- Middle frame of a drone's wing, between its two skins; it joins the wing to the pod below.
- Datum: y aft from the leading edge, z from the chord plane, x from the centre. Chord 340; the skins' inner faces lie up to 10 below and up to 35 above the plane.
- Carbon spar, 28 across, runs through at y 141, z 9.
- Four M5 screws at (±60, 116) and (±118, 247) clamp it on beams at z -11 and -7. They pass through metal bushes of 10 with a flange of 13, seated 24.5 above the beams.
- A flush lid, y 103 to 246, 178 to 208 wide, 2 thick, with a foam seal, opens to electronics that stand up from the pod. Two latches hold its rear edge, each by an M3 screw in an insert of 4, pressed into the box at (±55, 254).
- Cable tubes enter at x ±137: two of 16 at y 190 and 216, z 12; one of 11 at y 165, z 16.
- The pod's front deck fills the wing's nose up to y 25, between x ±134. Its rear deck rises through the top skin behind a curve from (0, 271) to (±124, 342); a lip with a foam seal reaches 5.5 under the skin's edge there.
- The wing from x ±137 out to a rib at x ±508 is filled with rigid foam, poured from the box through an opening in each end wall.
- A pod of 15 kg hangs on it at 3.5 g: 515 N. The pod's centre of mass lies near y 80, ahead of all four screws, so the front pair is pulled with 655 N and the rear bosses are pressed on their beam with 140 N.
- One per aircraft, 150 a year.

One printed nylon piece replaces a nest of ribs, blocks and sills that would each need fitting to the curved skins. At 150 a year a mould of this size would not pay.

Its top and bottom follow the skins, 0.1 mm inside them for glue. Most walls are 2.5 mm. Where load passes it is solid: 18 mm wide blocks run from the front screws back round the spar, and the rear screws stand in solid pads. The spar's hole is 28.3 mm, for glue.

Each front screw carries about 330 N. The bush's flange spreads this over some 49 mm² of nylon, or 6.7 MPa. Bosses of 16 mm reach down to the beams through the lower skin.

The lid lies on a sill 6 mm wide, with a groove for its seal. Below it the box is open, so the electronics can stand up into the wing. The end walls have holes for the three cable tubes each side.

The part in CadQuery (millimetres):

```python
"""Centre box. The frame in the middle of the wing: root ribs, screw bosses, the lid's sill, and a rear wall that backs the skin over the deck's seal"""

import math
import cadquery as cq

SKIN = 0.9
RIB_T = 2
BOND = 0.1  # glue line
SEAT = 0.3  # play of a round seat in plywood or sintered nylon
SEAM = 0.8  # gap round hatches and covers
DRAFT = 0.05  # lean of formed walls
REAR_CHINE = (341, 344, -9.2)
SEAL_T = 1
LAP = 5.5
WING_BOLTS = [(60, 116, 334), (118, 247, 338)]  # x, y, top of the beam; this, CHORD_Z and the 344 in REAR_CHINE are heights above the ground, all other z are from the chord plane
CHORD_Z = 345
ROOT_X = 134
SEAM_X = 577
TIP_X = 1530
WING_PLAN = [(0, 0, 340), (ROOT_X, 0, 340), (SEAM_X, 65, 357), (TIP_X, 190, 404),  # x, leading edge, trailing edge
             (1548, 201, 405), (1565, 222, 406), (1580, 252, 406), (1592, 298, 407), (1600, 366, 407)]
WING_TOP = ([(0, 0), (0.005, 0.014), (0.02, 0.03), (0.06, 0.055), (0.13, 0.08), (0.22, 0.096), (0.35, 0.102), (0.5, 0.093), (0.6, 0.08)], 0.68, 0.205)
WING_BOTTOM = ([(0, 0), (0.005, 0.01), (0.02, 0.018), (0.06, 0.026), (0.13, 0.03), (0.22, 0.029)], 0.3, 0.038)  # the nose; then straight from there on, at that slope
EDGE_T = 0.9  # half the trailing edge
HUMP, HUMP_CHORD = 8, 0.26
FRONT_NOTCH_Y, REAR_NOTCH = 26, (124, 71)  # rear: half width and depth
LID_FRONT, LID_REAR, LID_HALVES, LID_T = 103, 246, (89, 104), 2
LID_LATCH = (55, 254)
LID_SILL, LID_SEAL, ROOF_T = 6, (0.7, 4.7), 4.5  # the seal from and to, inside the lid's edge
SPAR_Y = 141
SPAR_Z = 9
SPAR_D = 28
CENTRE_WEB_Y, BOX_HALF, BOX_WALL = 298, 137, 2.5
BUSH_D, BUSH_FLANGE, BUSH_STACK, BOSS_D = 10, (13, 7.5), 32, 16  # one stack from head to thread, so that all four screws are M5x40
CONDUIT_D = 11
POWER_CONDUIT_D = 16
POWER_CONDUITS = [(190, 12), (216, 12)]
SIGNAL_CONDUIT = (165, 16)
CUT_H = 60  # reach of upright cutters above and below the chord plane


def steps(a, b, count):
    return [a + (b - a) * k / count for k in range(count + 1)]


def ring(*runs):
    """A closed wire through runs of points: each run is a spline, and straight lines join them."""
    edges = []
    for run, following in zip(runs, runs[1:] + runs[:1]):
        if len(run) > 1:
            edges.append(cq.Edge.makeSpline(run, parameters=list(range(len(run)))))
        if (run[-1] - following[0]).Length > 1e-6:
            edges.append(cq.Edge.makeLine(run[-1], following[0]))
    return cq.Wire.assembleEdges(edges)


def window(x0, x1, y0, y1, radius=2):
    return (
        cq.Workplane(origin=((x0 + x1) / 2, (y0 + y1) / 2, 0))
        .box(x1 - x0, y1 - y0, 2 * CUT_H)
        .edges("|Z")
        .fillet(radius)
    )


def interval(rows, x):
    """The index of the row from which to interpolate at x."""
    return min(max(sum(r[0] <= x for r in rows) - 1, 0), len(rows) - 2)


def row_at(rows, y):
    """The row at y, on curves that pass through the given rows and never overshoot them."""
    k = interval(rows, y)

    def slope(j, i):
        p, q = ((rows[n + 1][i] - rows[n][i]) / (rows[n + 1][0] - rows[n][0]) for n in (max(j - 1, 0), min(j, len(rows) - 2)))
        return 2 * p * q / (p + q) if p * q > 0 else 0

    a, b = rows[k], rows[k + 1]
    h = b[0] - a[0]
    t = (y - a[0]) / h
    return [(1 + 2 * t) * (1 - t) ** 2 * a[i] + t * (1 - t) ** 2 * h * slope(k, i) + t * t * (3 - 2 * t) * b[i] + t * t * (t - 1) * h * slope(k + 1, i) for i in range(1, len(a))]


def pick(points, index):
    k = min(int(index), len(points) - 2)
    return points[k] + (points[k + 1] - points[k]) * (index - k)


def crossing(values, level):
    """Where rising values last pass that level, as an index with its fraction."""
    k = max(i for i in range(len(values) - 1) if values[i] <= level < values[i + 1])
    return k + (level - values[k]) / (values[k + 1] - values[k])


def evenly(points, count):
    run = [0]
    for a, b in zip(points, points[1:]):
        run.append(run[-1] + abs(b - a))
    return [pick(points, crossing(run, s)) for s in steps(0, run[-1], count)[:-1]] + [points[-1]]


def quarter(half, high, across_power, up_power):
    """A quarter section from its widest line to its middle, as x + i height. Powers of 2 give an ellipse, higher ones a fuller corner."""
    points = [complex(half * math.cos(t) ** (2 / across_power), high * math.sin(t) ** (2 / up_power)) for t in steps(0, math.pi / 2, 400)[:-1]]
    return evenly([*points, complex(0, high)], 120)


class Panel:
    """An aerofoil surface: x along its span, y along its chord, z from its chord plane. way is 1 for the top and -1 for the underside."""

    def __init__(self, plan, top, bottom, hump=0):
        self.plan, self.foils, self.hump = plan, {1: top, -1: bottom}, hump

    def edges(self, x):
        k = interval(self.plan, abs(x))
        a, b = self.plan[k], self.plan[k + 1]
        return [p + (q - p) * (abs(x) - a[0]) / (b[0] - a[0]) for p, q in zip(a[1:], b[1:])]

    def line(self, x, way, depth):
        """The section as y + i height, that deep under the surface, run on past both edges."""
        (front, rear), (nose, straight, slope) = self.edges(x), self.foils[way]
        rows = [(math.sqrt(a), b) for a, b in nose + [(f, slope * (1 - f)) for f in (straight, straight + 0.1)]]
        hump = self.hump * max(1 - (abs(x) / ROOT_X) ** 3, 0) * (way > 0)
        points = []
        for u in steps(0, 1, 144):
            f = u * u
            high = (rear - front) * (row_at(rows, u)[0] if f < straight else slope * (1 - f)) + EDGE_T * min(u / 0.4, 1)
            points.append(complex(front + f * (rear - front), high + hump * 1.2 * min(u / 0.2, 1) * max(1 - (f / HUMP_CHORD) ** 2, 0) ** 2))
        points = [points[0] - complex(4 * DRAFT, 4), *points, *(points[-1] + complex(run, -slope * run) for run in steps(4, 80, 19))]
        ends = [points[0], *points, points[-1]]
        return [p - 1j * depth * (b - a) / abs(b - a) for p, a, b in zip(points, ends, ends[2:])]

    def height(self, x, y, way, depth=0):
        points = self.line(x, way, depth)
        return way * pick(points, crossing([p.real for p in points], y)).imag

    def run(self, x, way, depth=0, level=0, end=None):
        """Points from the nose, at that level, back to y = end or to where the section sinks to the level again."""
        points = self.line(x, way, depth)
        first = crossing([p.imag for p in points[:60]], level)
        last = crossing([p.real for p in points], end) if end else crossing([-p.imag for p in points], -level)
        return [cq.Vector(x, p.real, way * p.imag) for p in (pick(points, k) for k in steps(first, last, 24))]

    def loop(self, x, depth=0, end=None):
        top, bottom = (self.run(x, way, depth, 0, end or self.edges(x)[1]) for way in (1, -1))
        top[0] = bottom[0] = max(top[0], bottom[0], key=lambda p: p.y)
        return ring(top, bottom[::-1])

    def lofted(self, xs, section):
        """Straight between the stations, and humped over the pod."""
        counts = [13 if (self.hump if a < 0 < b else b - a > 100) else 1 for a, b in zip(xs, xs[1:])]
        bays = [cq.Solid.makeLoft([section(x) for x in steps(a, b, count)], count == 1) for a, b, count in zip(xs, xs[1:], counts)]
        return cq.Workplane(obj=bays[0].fuse(*bays[1:], glue=True) if bays[1:] else bays[0])

    def room(self, xs, way, depth, drop):
        """All that lies between one surface, that deep, and a plane beyond the chord."""
        def section(x):
            run = self.run(x, way, depth)
            return ring(run, [cq.Vector(x, run[-1].y + 2 * DRAFT * drop, -way * drop)], [cq.Vector(x, run[0].y - 2 * DRAFT * drop, -way * drop)])
        return self.lofted(xs, section)

    def seat(self, x, y, way):
        """The place on a straight part of the surface: z is up, and x runs along the span."""
        def point(dx, dy):
            return cq.Vector(x + dx, y + dy, self.height(x + dx, y + dy, way))
        along = point(3, 0) - point(-3, 0)
        return cq.Plane(point(0, 0), along, along.cross(point(0, 3) - point(0, -3)))


WING = Panel(WING_PLAN, WING_TOP, WING_BOTTOM, HUMP)


def rear_notch(margin):
    """The curve on which the rear deck rises out of the wing."""
    left = [(p.real, REAR_CHINE[0] + 1 - p.imag) for p in evenly(quarter(REAR_NOTCH[0] + margin, REAR_NOTCH[1] + margin, 2.5, 2.5), 10)]
    return left + [(-x, y) for x, y in left[-2::-1]]


def behind_notch(margin):
    notch, far = rear_notch(margin), WING_PLAN[0][2] + 40
    return (
        cq.Workplane(origin=(0, 0, -CUT_H))
        .moveTo(notch[0][0], far)
        .lineTo(*notch[0])
        .spline(notch, parameters=list(range(len(notch))))
        .lineTo(notch[-1][0], far)
        .close()
        .extrude(2 * CUT_H)
    )


def lid_outline(margin):
    (front, rear), y0, y1 = LID_HALVES, LID_FRONT - margin, LID_REAR + margin
    return (
        cq.Workplane(origin=(0, 0, -CUT_H))
        .polyline([(front + margin, y0), (rear + margin, y1), (-rear - margin, y1), (-front - margin, y0)])
        .close()
        .extrude(2 * CUT_H)
        .edges("|Z")
        .fillet(4)
    )


BUSH_GRIP = BUSH_STACK - BUSH_FLANGE[1]
PLAIN_WING = Panel(WING_PLAN, WING_TOP, WING_BOTTOM)


def lid_band(margin):
    return lid_outline(margin - LID_SEAL[0]).cut(lid_outline(-margin - LID_SEAL[1]))


xs, front, rear, inner = (-BOX_HALF, -ROOT_X, ROOT_X, BOX_HALF), FRONT_NOTCH_Y + 0.3, LID_LATCH[1] + 8, BOX_HALF - BOX_WALL
(x0, y0, z0), (x1, y1, _) = WING_BOLTS
keep = window(x0 - 9, x0 + 9, y0 - 9, SPAR_Y + 17).mirror("YZ", union=True)
webs = (
    window(x0 - 1.5, x0 + 1.5, 0, y0, 0.5)
    .union(window(x1 + 10 - 19, x1 + 10 + 19, y1 - 9, rear + 5))
    .union(window(LID_LATCH[0] - 5, LID_LATCH[0] + 5, LID_REAR + 2, rear + 5))
    .mirror("YZ", union=True)
)
hollow = (
    window(-inner, inner, rear + 7, CENTRE_WEB_Y)
    .cut(behind_notch(LAP + SEAM + BOX_WALL))
    .union(window(-inner, inner, front + BOX_WALL, rear - BOX_WALL))
    .cut(keep)
    .cut(webs)
)
through = lid_outline(-LID_SILL)
for a, b in ((-inner + 5, -x0 - 6), (6 - x0, x0 - 6), (x0 + 6, inner - 5)):
    through = through.union(window(a, b, front + 7, LID_FRONT - 14, 6))
through = through.union(window(-inner, inner, -20, front)).union(behind_notch(LAP + SEAM)).cut(keep)

part = WING.lofted(xs, lambda x: WING.loop(x, SKIN + BOND, CENTRE_WEB_Y + RIB_T)).cut(through)
room = WING.room((-ROOT_X - 8, -ROOT_X, ROOT_X, ROOT_X + 8), 1, ROOF_T, 30)
part = part.cut(room.intersect(hollow))

# the lid and its seal
part = part.cut(lid_outline(SEAM).cut(PLAIN_WING.room((-120, 120), 1, LID_T + BOND, 30)))
part = part.cut(lid_band(0.2).cut(PLAIN_WING.room((-120, 120), 1, LID_T + SEAL_T, 30)))

# the spar, and the openings in the root ribs
spar = cq.Workplane("YZ", origin=(-200, 0, 0)).center(SPAR_Y, SPAR_Z).circle((SPAR_D + SEAT) / 2).extrude(400)
rib_window = cq.Workplane(origin=(BOX_HALF, (44 + 112) / 2, (1 + 22) / 2)).box(10, 112 - 44, 22 - 1).edges("|X").fillet(5)
conduits = (
    cq.Workplane("YZ", origin=(BOX_HALF - 5, 0, 0))
    .pushPoints(POWER_CONDUITS)
    .circle((POWER_CONDUIT_D + SEAT) / 2)
    .extrude(10)
    .pushPoints([SIGNAL_CONDUIT])
    .circle((CONDUIT_D + SEAT) / 2)
    .extrude(10)
)
part = part.cut(spar).cut(rib_window.union(conduits).mirror("YZ", union=True))

# the screw bosses
for x, y, z in WING_BOLTS:
    feet, foot_z = [(x, y), (-x, y)], z - CHORD_Z
    part = part.union(cq.Workplane(origin=(0, 0, foot_z)).pushPoints(feet).circle(BOSS_D / 2).extrude(8))
    for d, start in ((BUSH_D + SEAT, -1), (BUSH_FLANGE[0] + 0.6, BUSH_GRIP)):
        part = part.cut(cq.Workplane(origin=(0, 0, foot_z + start)).pushPoints(feet).circle(d / 2).extrude(60 - start))

# the latches
latch = cq.Workplane(WING.seat(*LID_LATCH, 1)).workplane(offset=-10).circle(4 / 2).extrude(12)
part = part.cut(latch.mirror("YZ", union=True))

result = part
```
